Oil from a hose has to reach a bellows inside a toddler's prosthetic forearm. This fixed piece connects them, and it is also where the circuit is filled.

1. Datum: the forearm's axis, x from the wrist toward the elbow; y toward the thumb's side; z up.
2. Seat: the forearm's bore is 44.9 mm across at x = 40 and has a shoulder 1 mm high in front. The socket's spigot closes in behind at x = 43, but at the top its boss starts at x = 42.5; it is 15 mm wide at its foot, 15.9 mm above the axis, and widens to 19 mm at the wall. Over the boss the forearm has a lug, also from x = 42.5; it is 13 mm wide at its foot, 20 mm above the axis, and widens by 1 mm for each millimetre toward the wall; this piece slides in from the elbow's end and must pass under it. A lug 9 mm wide at the bottom, 21.7 mm below the axis, can set the angle.
3. Bellows: its open collar, 24.8 mm inside and 27.2 mm outside, faces the elbow and ends at x = 39.7; it is 4 mm long, and the folds run on from it toward the wrist.
4. Hose: 5 x 3 mm. It leaves from the axis at x = 42.7, 33 degrees toward the thumb's side, and that slant is turned 22 degrees downward.
5. Filling: all air must come out. Close the port with an M4 x 6 screw and a 4 x 1 mm O-ring.
6. Oil at 45 kPa in use, 0.22 MPa at worst and 0.26 MPa in test. Thrust 155 N toward the elbow.
7. 40 a year.

Slanting passages that meet inside, and no leak at 0.26 MPa: printed resin gives both. Sintered nylon would seep, and a milled block would need set-ups at odd angles. The bores can be flushed before the final cure.

The bellows' collar is bonded on both faces in a groove 3.4 mm deep and 1.4 mm wide, so pressure cannot peel it from one side. The hose is bonded 9 mm deep in an 8 mm boss, over a 3 mm passage.

Behind the bellows the cavity is a funnel. With the port uppermost it leads the air up and out, but the bellows' folds then lean 35 degrees and keep some. So first hold the elbow's end straight up and stretch the bellows by 8 mm: the folds then slope up toward the axis and let their air go. Some of it rises into the hose, so let the bellows back, turn the port uppermost and pump the squeeze pad at the hose's far end until no more air comes. The port takes a bonded M4 insert, and a countersink squeezes the O-ring's 1 mm cord by a fifth under the screw's head.

A disc 1.8 mm thick with a raised rim sits between shoulder and spigot, and the rim passes the 155 N to the spigot. One notch fits the lower lug, another clears the boss, and a flat at the top lets the piece slide in under the upper lug. Four 4 mm windows pierce the disc.

CAD program (build123d, mm):

```python
"""Manifold."""

import collections
from build123d import *

WALL = 2
GLUE = 0.15
PLAY = 0.35  # each side of a sliding or swinging piece
LEAD_IN, EDGE_BREAK = 0.5, 0.3
DRILL_POINT = 0.6  # the slope of a drilled hole's floor
WRIST_R, FOREARM_R, FOREARM_L = 18, 27, 56
SOCKET_SPIGOT_L = 13
Fixing = collections.namedtuple("Fixing", "x side head seat width")
TOP_FIXING, LOW_FIXING = Fixing(47, 1, 22.5, 20, 13), Fixing(50, -1, 25.4, 21.7, 9)
BOSS_L, BOSS_SIDE = 9, 1  # the insert's boss is so much wider than the lug at each side, where it joins the spigot
INSERT_L = 4
SPRING_SEAT_X = -4
SPRING_L = 25
PLATE_T = 2
Folds = collections.namedtuple("Folds", "diameter depth pitch count bend closed")  # on the wall's middle line; the far end is closed, or is a second collar
OUTPUT = Folds(30, 4.6, 3, 4, 0.7, True)
BELLOWS_WALL, BELLOWS_END, BELLOWS_PRELOAD = 0.6, 1, 0.3
COLLAR_L, COLLAR_T, GROOVE_DEPTH, GROOVE_PLAY, CUP_WALL = 4, 1.2, 3.4, 0.1, 1.5
BASE_T = 3  # from the point where the passages' axes meet to the collar
PASSAGE_D, PORT_D, PORT_L, PORT_SPLAY = 3, 9, 13, 35
SEAT_T, SEAT_RIM_T, SEAT_L, SEAT_PLAY, SEAT_WINDOW_D, SEAT_WINDOW_R, SEAT_WINDOW_ANGLES = 1.8, 1.5, 3, 0.25, 4, 18.2, (0, 180, 235, 305)
FILL_INSERT_BORE = 5.1
FILL_INSERT_DEPTH = 7
SEAL_SINK_D = 6.8
HOSE_D, HOSE_GRIP, HOSE_BOSS_D, HOSE_PLAY = 5, 9, 8, 0.1  # each end is bonded in a socket, so deep
HOSE_SPLAY = 33
HOSE_DIP = 22
HOSE_START = 7


def bellows_length(folds):
    return COLLAR_L + folds.count * folds.pitch + (BELLOWS_END if folds.closed else COLLAR_L)


def forearm_r(x):
    return WRIST_R + (FOREARM_R - WRIST_R) * x / FOREARM_L


PLATE_X = SPRING_SEAT_X + SPRING_L
OUTPUT_X = PLATE_X + PLATE_T - BELLOWS_PRELOAD + bellows_length(OUTPUT) + BASE_T
SPIGOT_X = FOREARM_L - SOCKET_SPIGOT_L
SEAT_X = SPIGOT_X - SEAT_L
BASE = (Align.CENTER, Align.CENTER, Align.MIN)
OUTPUT_PLANE = Plane((OUTPUT_X, 0, 0), x_dir=(0, 0, 1), z_dir=(-1, 0, 0))
HOSE_PLANE, PORT_PLANE = (Plane(OUTPUT_PLANE.origin, z_dir=Vector(1, 0, 0).rotate(Axis.Z, splay).rotate(Axis.X, -HOSE_DIP)) for splay in (HOSE_SPLAY, -PORT_SPLAY))
PORT = PORT_PLANE.offset(PORT_L)


def turned(points, plane=Plane.XY):
    """The outline (x, r), revolved about the plane's x axis."""
    with BuildPart() as body:
        with BuildSketch(plane):
            Polygon(*points, align=None)
        revolve(axis=Axis(plane.origin, plane.x_dir))
    return body.part


def along(plane):
    """The plane in which a shape is turned about the given plane's normal."""
    return Plane(plane.origin, x_dir=plane.z_dir, z_dir=plane.x_dir)


def flared(fixing, half, foot, start, end):
    """A bar along the forearm that widens from its foot toward the wall."""
    with BuildPart() as bar:
        with BuildSketch(Plane.YZ.offset(start)):
            Polygon(*((way * (half + rise / 2), fixing.side * (foot + rise)) for way, rise in ((-1, 0), (1, 0), (1, 12), (-1, 12))[::fixing.side]), align=None)
        extrude(amount=end - start)
    return bar.part


def lug(fixing, start, grow=0):
    """The forearm's lug under a socket screw; it also keys manifold and socket."""
    return flared(fixing, fixing.width / 2 + grow, fixing.seat - grow, start - grow, FOREARM_L - LEAD_IN + grow)


def insert_boss(fixing, grow=0):
    """The boss in the socket's spigot that takes a screw's insert."""
    return flared(fixing, fixing.width / 2 + BOSS_SIDE + grow, fixing.seat - GLUE - INSERT_L - grow, min(fixing.x - BOSS_L / 2, SPIGOT_X) - grow, fixing.x + BOSS_L / 2)


def collar_bore_r(folds):
    return (folds.diameter - folds.depth - BELLOWS_WALL) / 2


def cup_r(folds):
    """Of the boss that takes a bellows' collar."""
    return collar_bore_r(folds) + COLLAR_T + GROOVE_PLAY + CUP_WALL


def collar_groove(folds, plane):
    """The collar is bonded in it on both faces."""
    inner, outer, mouth = collar_bore_r(folds) - GROOVE_PLAY, cup_r(folds) - CUP_WALL, BASE_T + GROOVE_DEPTH
    return turned([(BASE_T, inner), (BASE_T, outer), (mouth - EDGE_BREAK, outer), (mouth, outer + EDGE_BREAK), (mouth, inner - EDGE_BREAK), (mouth - EDGE_BREAK, inner)], along(plane))


def hose_boss(plane, floor):
    r, mouth = HOSE_BOSS_D / 2, floor + HOSE_GRIP
    return turned([(0, 0), (0, r), (mouth - EDGE_BREAK, r), (mouth, r - EDGE_BREAK), (mouth, 0)], along(plane))


def hose_socket(plane, floor):
    """The passage, and the socket in which the hose's end is bonded."""
    r, mouth = (HOSE_D + HOSE_PLAY) / 2, floor + HOSE_GRIP
    return turned([(0, 0), (0, PASSAGE_D / 2), (floor - DRILL_POINT * (r - PASSAGE_D / 2), PASSAGE_D / 2), (floor, r), (mouth - EDGE_BREAK, r), (mouth, r + EDGE_BREAK), (mouth, 0)], along(plane))


r = lambda x: forearm_r(x) - WALL - SEAT_PLAY
back, bore, seat, mouth = SPIGOT_X - GLUE, PASSAGE_D / 2, FILL_INSERT_BORE / 2, BASE_T + GROOVE_DEPTH
with BuildPart() as manifold:
    add(turned([(SEAT_X, 0), (SEAT_X, r(SEAT_X) - EDGE_BREAK), (SEAT_X + EDGE_BREAK, r(SEAT_X)), (back, r(back)), (back, r(SEAT_X) - SEAT_RIM_T), (SEAT_X + SEAT_T, r(SEAT_X) - SEAT_RIM_T), (SEAT_X + SEAT_T, 0)]))
    add([lug(LOW_FIXING, SEAT_X, GLUE), insert_boss(TOP_FIXING, PLAY), lug(TOP_FIXING, SEAT_X, PLAY)], mode=Mode.SUBTRACT)
    with BuildSketch(Plane.YZ.offset(SEAT_X)):
        with Locations(*[Vector(SEAT_WINDOW_R, 0).rotate(Axis.Z, angle) for angle in SEAT_WINDOW_ANGLES]):
            Circle(SEAT_WINDOW_D / 2)
    extrude(amount=SEAT_T, mode=Mode.SUBTRACT)
    add(turned([(-LEAD_IN, 0), (-LEAD_IN, PORT_D), (BASE_T - CUP_WALL, cup_r(OUTPUT)), (mouth, cup_r(OUTPUT)), (mouth, 0)], along(OUTPUT_PLANE)))
    add(hose_boss(HOSE_PLANE, HOSE_START))
    with Locations(PORT_PLANE):
        Cylinder(PORT_D / 2, PORT_L, align=BASE)
    add(collar_groove(OUTPUT, OUTPUT_PLANE), mode=Mode.SUBTRACT)
    add(turned([(-1, 0), (-1, bore + LEAD_IN), (mouth, collar_bore_r(OUTPUT) - CUP_WALL), (mouth, 0)], along(OUTPUT_PLANE)), mode=Mode.SUBTRACT)  # the funnel leads air up to the port
    add(hose_socket(HOSE_PLANE, HOSE_START), mode=Mode.SUBTRACT)
    add(turned([(0, 0), (0, SEAL_SINK_D / 2), (seat - SEAL_SINK_D / 2, seat), (-FILL_INSERT_DEPTH, seat), (-FILL_INSERT_DEPTH - DRILL_POINT * (seat - bore), bore), (-PORT_L, bore), (-PORT_L, 0)], along(PORT)), mode=Mode.SUBTRACT)

result = manifold.part
```
